- Clamps a suction cup to a robot's holder and carries its vacuum. Slack, it lets the cup turn; tight, it locks it.
- Datum: the underside of the cup's metal insert, z = 0, with Z up toward the holder.
- Insert: z = 0 to 7, with a G1/4 port whose crests are cut to 11.8 mm. Its underside is bare from 13.2 to about 14.7 mm across.
- Sleeve: on the insert up to z = 10.3. Bore 11 mm up to z = 8.95, then a 12.2 mm seat.
- Holder: flat face at z = 10.3, G1/8 female thread 8 mm deep.
- Seals: a 9 x 1 O-ring to the sleeve, and a 7.65 x 1.78 one to the holder, which also keeps the screw from dropping out.
- Tightened from below only, to 3 N m (1.9 kN). The faces then bed in slightly.
- The soft fold closes to z = -2.1. Air passage at least 4.5 mm.
- 5,000 a year, on a fast arm, so keep it light.

A light, round part with a thread and close diameters suits turning from 6061-T6 bar. A 5 mm hexagon is then broached from below, in line with the 5.1 mm air bore.

The head is 14.8 mm wide, to bear on 31 mm² of the insert at about 60 MPa, and only 1.8 mm high, so it clears the closed fold by 0.3. An 11.7 mm pilot centres it on the port's crests.

Above the pilot the shank is waisted to 7.6 mm. It carries 1,900 / 24.9 = 76 MPa and stretches more than a full shank would, so less clamp force is lost as the faces bed in.

The 10.94 mm journal turns in the sleeve, and its 9.4 mm groove squeezes the small ring by a fifth. It ends flat at 8.95 mm, level with the sleeve's seat, as a floor for the upper ring, which sits in a 7.9 mm undercut. The G1/8 stud goes 5.8 mm into the holder.

CAD program (FreeCAD, mm):

```python
"""Hollow screw."""

import math

import FreeCAD as App
import Part
from FreeCAD import Vector

G18_D = 9.728
G14_CORE = 11.8
INSERT_HEIGHT = 7
COLLAR_HEIGHT = 3.3
SEAT_DEPTH = 1.35  # the holder's face squeezes the face ring by 24% and fills the seat to 80%
SLEEVE_BORE = 11
LEAD_IN, LEAD_IN_LENGTH = 0.25, 0.45  # 30 degrees: in the bore for the inner ring, and on the screw's pilot
EDGE, ROOT_R = 0.1, 0.2  # broken edges and inside corners of the turned pieces
STUD_LENGTH, TIP_CHAMFER = 5.8, 0.7
AIR_BORE, AIR_MOUTH = 5.1, 5.6
NECK_D, NECK_WIDTH = 7.9, 1.3  # the undercut, which stretches the face ring by 3%
JOURNAL_D = SLEEVE_BORE - 0.06  # its flat top, level with the sleeve's seat, is the floor under the face ring's crown
GROOVE_D, GROOVE_WIDTH, GROOVE_LAND = 9.4, 1.3, 0.5  # squeezes the inner ring by a fifth
SHANK_D, SHANK_LENGTH, SHANK_R = 7.6, 4.2, 1.5  # waisted, so that the screw stays taut when its faces bed in
PILOT_D, PILOT_LENGTH = G14_CORE - 0.1, 2.2  # centres the head on the crests of the port's thread
HEAD_D, HEAD_HEIGHT, HEAD_CHAMFER = 14.8, 1.8, 0.6  # bears on 31 mm2 of the insert's hub
SOCKET_AF, SOCKET_DEPTH, SOCKET_MOUTH = 5.05, 5, 6  # for a 5 mm hexagon key to ISO 2936
SEAT_Z = COLLAR_HEIGHT - SEAT_DEPTH  # from the sleeve's foot
NECK_Z = INSERT_HEIGHT + SEAT_Z  # this and the next three from the head's bearing face
GROOVE_Z = NECK_Z - GROOVE_LAND - GROOVE_WIDTH
THREAD_Z = NECK_Z + NECK_WIDTH + (G18_D - NECK_D) / 2
TIP_Z = INSERT_HEIGHT + COLLAR_HEIGHT + STUD_LENGTH


def corners(solid, *places):
    """The round edges of a turned solid that lie at these (diameter, height)."""
    return [e for e in solid.Edges if isinstance(e.Curve, Part.Circle)
            and any(abs(e.Curve.Radius - d / 2) < 1e-4 and abs(e.Curve.Center.z - z) < 1e-4 for d, z in places)]


shank_top = PILOT_LENGTH + SHANK_LENGTH
steps = [(0, -HEAD_HEIGHT), (HEAD_D, -HEAD_HEIGHT), (HEAD_D, 0), (PILOT_D, 0), (PILOT_D, PILOT_LENGTH - LEAD_IN_LENGTH),
         (PILOT_D - 2 * LEAD_IN, PILOT_LENGTH), (SHANK_D, PILOT_LENGTH), (SHANK_D, shank_top), (JOURNAL_D, shank_top),
         (JOURNAL_D, GROOVE_Z), (GROOVE_D, GROOVE_Z), (GROOVE_D, GROOVE_Z + GROOVE_WIDTH), (JOURNAL_D, GROOVE_Z + GROOVE_WIDTH),
         (JOURNAL_D, NECK_Z), (NECK_D, NECK_Z), (NECK_D, NECK_Z + NECK_WIDTH), (G18_D, THREAD_Z), (G18_D, TIP_Z), (0, TIP_Z)]

# Head, pilot, waisted shank, journal with its groove, undercut and G1/8 stud
section = Part.Face(Part.makePolygon([Vector(d / 2, 0, z) for d, z in steps + steps[:1]]))
screw = section.revolve(Vector(0, 0, 0), Vector(0, 0, 1), 360)
screw = screw.makeChamfer(TIP_CHAMFER, corners(screw, (G18_D, TIP_Z)))
screw = screw.makeChamfer(HEAD_CHAMFER, corners(screw, (HEAD_D, -HEAD_HEIGHT)))
screw = screw.makeChamfer(EDGE, corners(screw, (HEAD_D, 0), (JOURNAL_D, GROOVE_Z), (JOURNAL_D, GROOVE_Z + GROOVE_WIDTH),
                                        (JOURNAL_D, NECK_Z)))
screw = screw.makeFillet(ROOT_R, corners(screw, (PILOT_D, 0)))
screw = screw.makeFillet(SHANK_R, corners(screw, (SHANK_D, PILOT_LENGTH), (SHANK_D, shank_top)))

# Air passage
screw = screw.cut(Part.makeCylinder(AIR_BORE / 2, HEAD_HEIGHT + TIP_Z + 2, Vector(0, 0, -HEAD_HEIGHT - 1)))
screw = screw.cut(Part.makeCone(AIR_MOUTH / 2, 0, AIR_MOUTH / 2, Vector(0, 0, TIP_Z), Vector(0, 0, -1)))

# Hexagon socket, reached through the cup's mouth
screw = screw.cut(Part.makeCone(SOCKET_MOUTH / 2, 0, SOCKET_MOUTH / 2, Vector(0, 0, -HEAD_HEIGHT)))
socket_r = SOCKET_AF / 2 / math.cos(math.radians(30))
hexagon = [Vector(socket_r * math.cos(math.radians(60 * i)), socket_r * math.sin(math.radians(60 * i)), -HEAD_HEIGHT)
           for i in range(6)]
socket = Part.Face(Part.makePolygon(hexagon + hexagon[:1])).extrude(Vector(0, 0, SOCKET_DEPTH))
screw = screw.cut(socket)

result = screw
Part.show(result)
```
